Wanted: the upright surround of a motor's terminal box, between its base and its lid. Datum: the box's centre at half the wall's height; x runs rearward, y across.

- Base and lid each meet it through a gasket squeezed to 1 mm. Both have M5 clearance holes at (±86.5, ±75.5), and a lip of 176.2 x 153.2 mm, its corners cut off at 19 mm, that reaches 2 mm into the wall's opening.
- On the -y side it takes cable entries M50, M40, M20 and M16, all of 1.5 mm pitch. Their plugs have heads of 56, 46, 24 and 20 mm and seal on a flat face.
- The terminal studs inside reach 54 mm above its lower edge.
- A lifting lug stands at x = 95 mm, within 3 mm of the centre line.
- The inside must leave at least 170 x 150 mm for the terminals.
- IP23; 1,000 a year.

The M50 plug's 56 mm head sets the height. At 67 mm the head keeps 5 mm to the nearer edge, and the 54 mm studs stay below the lid.

The wall is an A356 gravity die casting, parted at half its height. Inside and outside draft by 1.5 degrees both ways from there, so the two mould halves form the whole hollow without loose cores.

The entry side is milled flat for the plugs' seals and is 7.4 to 8.3 mm thick, which gives about five turns of thread. M50 and M40 lie 47.5 mm to either side of the middle; M20 and M16 sit one above the other between them.

The corners inside are filled and hold the M5 threads, 15 mm deep below and 12.5 mm above. The opening is 177 x 154 mm at its edges, where it clears the lips of base and lid by 0.3 mm a side, and the draft narrows it to 175 x 152 mm at half height.

The outside is 190 x 170 mm. A 1 mm deep band down each end keeps the rear one clear of the lifting lug.

The model, in build123d:

```python
"""Box wall."""

from functools import cache
from math import radians, tan
from build123d import *

STOCK = 1.5  # a hole's cutter starts this and 1 mm more outside its mouth
PITCH = {3: 0.5, 4: 0.7, 5: 0.8, 6: 1, 8: 1.25, 10: 1.5, 12: 1.75}
TAP_DRILL = {3: 2.5, 4: 3.3, 5: 4.2, 6: 5, 8: 6.8, 10: 8.5, 12: 10.2}
RUN_OUT = 1.75  # pitches drilled past a blind thread
BOX_L = 190
BOX_W = 171
BOX_R = 3
BOX_DRAFT = 1.5
WALL_H = 67
RIM_L, RIM_W = BOX_L - 1.8, BOX_W - 1.8
BAND_W = 50
BAND_DEPTH = 1
BOX_SCREW = (86.5, 75.5)
LID_THREAD = 12.5
WALL_THREAD = 15
BOX_INNER, BOX_CORNER = (88.5, 77), 19  # half sizes inside the wall; legs of its corner chamfers
ENTRY_DEPTH = 14
ENTRIES = ((50, -47.5, 0.5, 56, 5), (40, 47.5, 0.5, 46, 90), (20, 0, -14.5, 24, -8), (16, 0, 18.5, 20, -20))


def corners(x, y):
    return [(x, y), (-x, y), (-x, -y), (x, -y)]


def turned(*profile):
    """The solid of a (radius, z) outline."""
    with BuildPart() as part:
        with BuildSketch(Plane.XZ):
            Polygon(*profile, align=None)
        revolve(axis=Axis.Z)
    return part.part


def tube(outside, bore, z0, z1):
    return turned((bore / 2, z0), (outside / 2, z0), (outside / 2, z1), (bore / 2, z1))


def sink(points, way, cutter):
    """Takes the cutter, drawn along +z from its mouth, out of the piece at each point."""
    with Locations(*[Plane(origin=p, z_dir=way) for p in points]):
        add(cutter, mode=Mode.SUBTRACT)


def hole(d, depth):
    return tube(d, 0, -STOCK - 1, depth)


def drilled_depth(size, thread):
    return round(thread + RUN_OUT * PITCH[size], 1)


def tapped(size, thread):
    core, deep = TAP_DRILL[size] / 2, drilled_depth(size, thread)
    return turned((0, -1), (size / 2, -1), (size / 2, thread), (core, thread), (core, deep), (0, deep + core * tan(radians(20))))


def at_z(points, z):
    return [(x, y, z) for x, y in points]


def slab(x0, x1, y0, y1, z0, z1):
    return Solid.make_box(x1 - x0, y1 - y0, z1 - z0, Plane(origin=(x0, y0, z0)))


UP, DOWN = (0, 0, 1), (0, 0, -1)
BOX_SCREWS = corners(*BOX_SCREW)


def box_outline(length=RIM_L, width=RIM_W):
    """A shallow band runs down both ends."""
    with BuildSketch() as outline:
        RectangleRounded(length, width, BOX_R)
        with GridLocations(length + 2 * (3 - BAND_DEPTH), 0, 2, 1):
            RectangleRounded(6, BAND_W + 1.5, 2.5, mode=Mode.SUBTRACT)
    return outline.sketch


def box_opening(inset=0.0):
    """The inside of the wall, whose corners are filled for the screws of lid and base."""
    x, y = (half - inset for half in BOX_INNER)
    cut = BOX_CORNER - 0.586 * inset
    with BuildSketch() as opening:
        Rectangle(2 * x, 2 * y)
        chamfer(opening.vertices(), cut)
        fillet(opening.vertices(), max(10 - inset, 4))
    return opening.sketch


@cache
def box_wall_casting():
    """Parted at half its height."""
    with BuildPart() as wall:
        extrude(box_outline(BOX_L, BOX_W), WALL_H / 2 + 1, taper=BOX_DRAFT)
        extrude(Plane.XY.offset(WALL_H / 2 + 1) * box_opening(), -WALL_H / 2 - 1, taper=BOX_DRAFT, mode=Mode.SUBTRACT)
        mirror(about=Plane.XY)
    return wall.part


ENTRY_FACE = -RIM_W / 2 + 0.2

with BuildPart() as wall:
    add(box_wall_casting())
    add(slab(-100, 100, ENTRY_FACE, 100, -WALL_H / 2, WALL_H / 2), mode=Mode.INTERSECT)
    sink(at_z(BOX_SCREWS, -WALL_H / 2), UP, tapped(5, WALL_THREAD))
    sink(at_z(BOX_SCREWS, WALL_H / 2), DOWN, tapped(5, LID_THREAD))
    for thread, x, z, _, _ in ENTRIES:
        sink([(x, ENTRY_FACE, z)], (0, 1, 0), hole(thread, ENTRY_DEPTH))

result = wall.part
```
